- Job: the middle band of a small servo's housing, which also takes heat out of its motor. 50,000 a year.
- Datum: centre of the lower end, z up, mm. The band fills z 0 to 14.8 between two plastic parts of 40.5 × 20.2 outline.
- Both plastic parts have straight lips, 38.7 × 18.4 over the outside and 0.8 long, which must nest in the band's ends.
- Motor: Ø16, on x −9.75, through the full height; gives off 2.3 W.
- Four Ø2 screws run through at x ±18, y ±7.8.
- Potentiometer on x 10.25: 9 square, with lugs out to y ±8.3, above z 10.
- A rubber grommet crosses the +x end wall at the lower end: neck 5.9 × 2.9, centred on z −0.1.
- Visible from outside; handled and scratched.

Nearly everything here runs straight through, so an extruded section in 6063 does most of the work. It is sawn to length, and only the ends, the motor's bore and the grommet's notch are machined.

The walls are 1.4 mm. The motor's seat is a C that holds it round about three quarters of its girth. It is extruded 0.25 mm tight all round and bored to 16.1 mm, which leaves a 0.05 mm gap for thermal paste.

The screw channels are 2.4 mm wide and open inward through 1.7 mm slots. The die then needs no thin cores for them, and a 2 mm screw can't slip out sideways.

Each end has a rebate 1 mm deep, which leaves a 0.8 mm rim round the lips with 0.1 mm of play. The notch is 1.2 mm high and, with the bottom cover's, makes an opening of 2.6 mm, which squeezes the 2.9 mm neck. Anodising resists scratches and gives the colour.

The part in CadQuery (millimetres):

```python
"""Middle case."""

import math
import cadquery as cq

LENGTH, WIDTH, CORNER_R = 40.5, 20.2, 0.4
Z_CASE = 5.5
Z_DECK = 20.3
SCREW_X, SCREW_Y = 18, 7.8
RIM = 0.8
REBATE = 1
MIDDLE_MODULE, MIDDLE_PINION, MIDDLE_WHEEL = 0.3, 12, 48
OUTPUT_MODULE, OUTPUT_PINION, OUTPUT_WHEEL = 0.4, 13, 42
OUTPUT_X = LENGTH / 2 - 10
CENTRE_X = OUTPUT_X - OUTPUT_MODULE * (OUTPUT_PINION + OUTPUT_WHEEL) / 2
MOTOR_X = CENTRE_X - MIDDLE_MODULE * (MIDDLE_PINION + MIDDLE_WHEEL) / 2
CASE_H = Z_DECK - Z_CASE
CASE_WALL, CHANNEL_D, CHANNEL_BLOCK, CASE_FILLET, REBATE_R = 1.4, 2.4, 2.4, 0.4, 1.6
SEAT_D, SEAT_STOCK, SEAT_WALL, SEAT_BACK = 16.1, 0.25, 1.4, 6.5
Z_MOTOR = 22.7
MOTOR_L = 18
BOARD_T = 1
Z_BOARD = Z_MOTOR - MOTOR_L - BOARD_T  # it is soldered flat against the motor's brush cap
WIRE_D = 1.4
Z_LEAD = Z_BOARD + BOARD_T + WIRE_D / 2
NOTCH_W = 5.6
NOTCH_H = 2.6
UP = (True, True, False)


def case_section():
    """The extruded section: a tube with four open screw channels and a C-shaped seat for the motor."""
    wall_x, wall_y = LENGTH / 2 - CASE_WALL, WIDTH / 2 - CASE_WALL
    block_x, block_y = SCREW_X - CHANNEL_BLOCK, SCREW_Y - CHANNEL_BLOCK
    # each channel opens through a slot between slot_x and the end wall
    slot_x = 2 * SCREW_X - wall_x
    neck_y = SCREW_Y - math.sqrt((CHANNEL_D / 2) ** 2 - (wall_x - SCREW_X) ** 2)
    channel_y = SCREW_Y + CHANNEL_D / 2
    seat_r, back_r = SEAT_D / 2 - SEAT_STOCK, SEAT_D / 2 + SEAT_WALL
    mouth_x = MOTOR_X - math.sqrt(seat_r**2 - block_y**2)
    back_x, back_y = MOTOR_X + SEAT_BACK, math.sqrt(back_r**2 - SEAT_BACK**2)

    gear_room = (
        cq.Workplane("XY")
        .moveTo(back_x, back_y)
        .lineTo(back_x, wall_y)
        .lineTo(block_x, wall_y)
        .lineTo(block_x, block_y)
        .lineTo(slot_x, block_y)
        .lineTo(slot_x, neck_y)
        .threePointArc((SCREW_X, channel_y), (wall_x, neck_y))
        .lineTo(wall_x, -neck_y)
        .threePointArc((SCREW_X, -channel_y), (slot_x, -neck_y))
        .lineTo(slot_x, -block_y)
        .lineTo(block_x, -block_y)
        .lineTo(block_x, -wall_y)
        .lineTo(back_x, -wall_y)
        .lineTo(back_x, -back_y)
        .threePointArc((MOTOR_X + back_r, 0), (back_x, back_y))
        .close()
        .extrude(CASE_H)
        .edges("|Z")
        .fillet(CASE_FILLET)
    )
    motor_room = (
        cq.Workplane("XY")
        .moveTo(-wall_x, -neck_y)
        .lineTo(-wall_x, neck_y)
        .threePointArc((-SCREW_X, channel_y), (-slot_x, neck_y))
        .lineTo(-slot_x, block_y)
        .lineTo(mouth_x, block_y)
        .threePointArc((MOTOR_X + seat_r, 0), (mouth_x, -block_y))
        .lineTo(-slot_x, -block_y)
        .lineTo(-slot_x, -neck_y)
        .threePointArc((-SCREW_X, -channel_y), (-wall_x, -neck_y))
        .close()
        .extrude(CASE_H)
        .edges("|Z")
        .fillet(CASE_FILLET)
    )
    return (
        cq.Workplane("XY")
        .box(LENGTH, WIDTH, CASE_H, centered=UP)
        .edges("|Z")
        .fillet(CORNER_R)
        .cut(gear_room)
        .cut(motor_room)
    )


seat = cq.Workplane("XY").center(MOTOR_X, 0).circle(SEAT_D / 2).extrude(CASE_H)
rebate = (
    cq.Workplane("XY")
    .box(LENGTH - 2 * RIM, WIDTH - 2 * RIM, REBATE, centered=UP)
    .edges("|Z")
    .fillet(REBATE_R)
)
notch = (
    cq.Workplane("XY")
    .box(2 * CASE_WALL, NOTCH_W, NOTCH_H)
    .translate((LENGTH / 2, 0, Z_LEAD - Z_CASE))
)

result = (
    case_section()
    .cut(seat)
    .cut(rebate)
    .cut(rebate.translate((0, 0, CASE_H - REBATE)))
    .cut(notch)
)
```
